Pressing this lever lets a toy robot's sprung legs go; it sits on a rocker inside the engine cover and must bring a child's finger to the outside. From the rocker's pivot on the car's middle, its seat is 0.5 mm above, 12.9 to 22 mm behind and 1.2 to 6.5 mm left, with a 2.6 x 8 tapping screw from below at 17.2 mm behind and 3.9 mm left that first passes 2.5 mm of rocker. The way out is a slot in the cover, 4.5 to 26.6 mm behind and up to 6.8 mm left, beside a fin whose face is 1.1 mm left; the cover then bulges to some 11 mm left at 10 mm behind, and less further back, its edge at the slot falls from 10 mm above in front to 5 mm at the rear, and the finger has the gap from there to a fender 25 mm left. The rocker tilts 7.5°, rear end down, needs up to 190 N·mm, and is stopped 31.5 mm behind its pivot; a hard press is 70 N, and 100,000 levers are needed a year.

The finger's place is outside the cover and the seat is inside, so the lever has to climb out of the slot and come down again. In ABS that is one moulding, parted across the strap, with a side core for the screw's hole.

A stem of 8 x 5.2 mm stands on the rocker, with a pilot hole 7.5 mm deep for the screw. A block 18.5 mm long on top of it fills most of the slot. From there a strap, 7 mm wide, arches over the cover to a paddle of 15 x 6.2 mm. It is 4.5 mm thick from the block right round its bend, and tapers from there to about 3 mm at the paddle.

The paddle lies 10 to 25 mm behind the pivot. At its middle the press is at most 190 / 17.5 = 11 N, and every press falls between pivot and stop. The strap sets the lever's strength: 70 N at 8.4 mm gives about 56 MPa in a strap 3 mm thick, above what ABS bears. That one is good for some 50 N, misses the hard press by 20 N, and can snap under a child's finger. Hence the 4.5 mm: 70 x 8.4 / (7 x 4.5² / 6) = 25 MPa in bending. The paddle's middle lies 3.5 mm ahead of the strap's, and that twist adds some 7 MPa of shear; ABS bears both. The strap's upper face stays just below the block's top, so most of the thickness is gained underneath, and some 2 mm stays clear over the cover in a full press.

The part in FreeCAD (millimetres):

```python
"""Release lever, drawn in the car's frame: x runs from nose to tail, y to the right and z up. The rocker's pivot is at x = 168, y = 0, z = 36.5."""

import FreeCAD as App
import Part
from FreeCAD import Vector
from math import copysign, radians, sin, tan

DRAFT = 1
RIB_DRAFT = 0.7
PIN_DRAFT = 0.6
PILOT_D = 2.15
LEVER_X = 189
STEM = (181, -6.5, -1.3)
STEM_FOOT = 37
LEVER_SCREW = (185.2, -3.9)


def rect(y0, y1, z0, z1, radius=0):
    return [(y0, z0, radius), (y1, z0, radius), (y1, z1, radius), (y0, z1, radius)]


def inset(shape, by):
    """The counterclockwise shape made smaller all round."""
    points, out = [Vector(0, p[0], p[1]) for p in shape], []
    for k, p in enumerate(points):
        a = (p - points[k - 1]).normalize()
        b = (points[(k + 1) % len(points)] - p).normalize()
        bend = a.cross(b).x
        q = p + (b - a) * (by / bend)
        radius = shape[k][2]
        out.append((q.y, q.z, max(radius - by * copysign(1, bend), 0.2) if radius else 0))
    return out


def sketch(x, shape):
    """The edges of the shape at that level, with its corners rounded."""
    points = [Vector(x, p[0], p[1]) for p in shape]
    corners = []
    for k, p in enumerate(points):
        radius = shape[k][2]
        if not radius:
            corners.append((p, p, p))
            continue
        a = (points[k - 1] - p).normalize()
        b = (points[(k + 1) % len(points)] - p).normalize()
        half = a.getAngle(b) / 2
        enter, leave = p + a * (radius / tan(half)), p + b * (radius / tan(half))
        middle = p + (a + b).normalize() * (radius * (1 / sin(half) - 1))
        corners.append((enter, middle, leave))
    edges = []
    for k, (enter, middle, leave) in enumerate(corners):
        if shape[k][2]:
            edges.append(Part.Arc(enter, middle, leave).toShape())
        edges.append(Part.LineSegment(leave, corners[(k + 1) % len(corners)][0]).toShape())
    return edges


def flank(a, b):
    """The face between an edge and the same edge at the next level."""
    if isinstance(a.Curve, Part.Line):
        a0, a1 = [v.Point for v in a.Vertexes]
        b0, b1 = [v.Point for v in b.Vertexes]
        return Part.Face(Part.makePolygon([a0, a1, b1, b0, a0]))
    return Part.makeLoft([Part.Wire([a]), Part.Wire([b])], False, True).Faces[0]


def prism(start, end, shape, draft=DRAFT, edge=0, widest=None):
    """The shape drawn along x from start to end, with draft away from start (or from the level widest), and an edge radius at the end."""
    widest = start if widest is None else widest
    levels = [start, end] if widest == start else [start, widest, end]
    rings = [sketch(x, inset(shape, abs(x - widest) * tan(radians(draft)))) for x in levels]
    faces = [Part.Face(Part.Wire(rings[0])), Part.Face(Part.Wire(rings[-1]))]
    for lower, upper in zip(rings, rings[1:]):
        faces += [flank(a, b) for a, b in zip(lower, upper)]
    solid = Part.Solid(Part.Shell(faces))
    if edge:
        rim = [e for e in solid.Edges if all(abs(v.X - end) < 1e-4 for v in e.Vertexes)]
        solid = solid.makeFillet(edge, rim)
    return solid


def make_release_lever():
    block = prism(LEVER_X + 3, 173.5, rect(-6.3, -1.9, 44.5, 51.5, 1.6), widest=LEVER_X, draft=RIB_DRAFT, edge=1)

    # 4.5 thick from the block round its bend, for a hard press on the paddle
    strap = [(-5, 51.4, 0), (-10.6, 51.4, 5), (-14.6, 44.5, 8), (-14.5, 38.5, 0),
             (-11.9, 38.5, 0), (-11.2, 42.6, 6), (-7.9, 46.9, 3), (-5, 46.9, 0)]
    bend = prism(LEVER_X - 3.5, LEVER_X + 3.5, strap, widest=LEVER_X, draft=2)
    paddle = prism(LEVER_X + 4, 178, rect(-17.8, -11.6, 36.8, 40.3, 1.5), widest=LEVER_X, edge=1)

    # stem, screwed to the rocker
    stem = prism(LEVER_X, STEM[0], rect(*STEM[1:], STEM_FOOT - 1, 46.4), draft=RIB_DRAFT)

    lever = block.fuse(bend).removeSplitter()
    lever = lever.fuse(paddle).removeSplitter()
    lever = lever.fuse(stem).removeSplitter()

    foot = Part.makeBox(LEVER_X + 2 - STEM[0], 1 - STEM[1], 2, Vector(STEM[0] - 1, STEM[1] - 1, STEM_FOOT - 2))
    depth = 44.5 - STEM_FOOT
    pilot = Part.makeCone(PILOT_D / 2, PILOT_D / 2 - depth * tan(radians(PIN_DRAFT)), depth, Vector(*LEVER_SCREW, STEM_FOOT))
    return lever.cut(foot).cut(pilot).removeSplitter()


result = make_release_lever()
Part.show(result)
```
